Three joints of a laboratory arm have greased reducers, each driven by a belt pulley at up to 1,600 rpm. Grease must not get out along the input, yet the weakest motor offers just 0.09 N m there, so drag is unwelcome. Design the part between reducer input and pulley: three an arm, 900 a year.

Heights start at the input's outer face, which is Ø28 with an 18 bore. The pulley's spigot, Ø17.97, passes through your part and 2 mm into that bore. Its shoulder must rest at 4.7, where the teeth begin. Three M2.5 screws on Ø23 clamp pulley, part and input together. A fixed lid surrounds the input, with a bore of Ø30.6 from 0 to 3.5. The belt measures Ø36 over its back on the pulley, and has no guide on the reducer's side yet.

A rubbing lip would spend torque that the weakest joint doesn't have, so nothing touches. A Ø30 barrel runs inside the lid with 0.3 mm of gap over 3.5 mm of length. Two grooves, 0.6 wide and 0.6 deep, hold a collar of grease that blocks the gap.

Above the lid, 0.4 clear of it, a flange of Ø38 × 0.8 does two jobs. It stands 1 mm above the belt's back and guides it, and it flings off any grease that creeps through.

The bore of 18 centres the sleeve on the pulley's spigot, and its 4.7 length sets the pulley's height. Three 2.9 holes pass the screws, with 1.45 mm left between hole and groove floor. Every surface but the holes is round, so it is turned from 6061 bar in one piece and drilled in a jig.

CAD program (CadQuery, mm):

```python
"""Seal sleeve. Clamped between wave generator and pulley, it runs in the lid without touching. Its flange guides the belt, and flings off what creeps through the gap."""

import cadquery as cq
from cadquery.selectors import RadiusNthSelector

CLEARANCE = {1.6: 1.8, 2: 2.4, 2.5: 2.9, 3: 3.4, 4: 4.5, 5: 5.5}
LEAD_IN = 0.4
SEAL_D = 30
SEAL_GROOVES, SEAL_GROOVE_W, SEAL_GROOVE_DEPTH = (0.9, 2.3), 0.6, 0.6  # they hold a collar of grease
BELT_W = 6
BELT_MID = 8
PULLEY_HALF, PULLEY_FLANGE_T, JOINT_FLANGE_D = BELT_W / 2 + 0.3, 0.8, 38  # both pulleys of a belt have two flanges
PULLEY_SPIGOT = 18
PULLEY_PCD = 23

TEETH_Z = (BELT_MID - PULLEY_HALF, BELT_MID + PULLEY_HALF)
SLEEVE_FLANGE_Z = TEETH_Z[0] - PULLEY_FLANGE_T
SEAL_GROOVE_D = SEAL_D - 2 * SEAL_GROOVE_DEPTH

sleeve = (
    cq.Workplane("XY")
    .circle(SEAL_D / 2)
    .extrude(SLEEVE_FLANGE_Z)
    .faces(">Z")
    .workplane()
    .circle(JOINT_FLANGE_D / 2)
    .extrude(PULLEY_FLANGE_T)
    .faces(">Z")
    .workplane()
    .hole(PULLEY_SPIGOT)
)
sleeve = sleeve.faces("<Z").edges(RadiusNthSelector(-1)).chamfer(0.3)
sleeve = sleeve.faces(">Z").edges(RadiusNthSelector(-1)).chamfer(0.3)
sleeve = sleeve.faces(">Z").edges(RadiusNthSelector(0)).chamfer(LEAD_IN)

grooves = (
    cq.Workplane("XY")
    .circle(JOINT_FLANGE_D / 2)
    .circle(SEAL_GROOVE_D / 2)
    .extrude(SEAL_GROOVE_W)
)
for z in SEAL_GROOVES:
    sleeve = sleeve.cut(grooves.translate((0, 0, z)))

sleeve = (
    sleeve.faces(">Z")
    .workplane(origin=(0, 0, 0))
    .polarArray(PULLEY_PCD / 2, 0, 360, 3)
    .hole(CLEARANCE[2.5])
)

result = sleeve
```
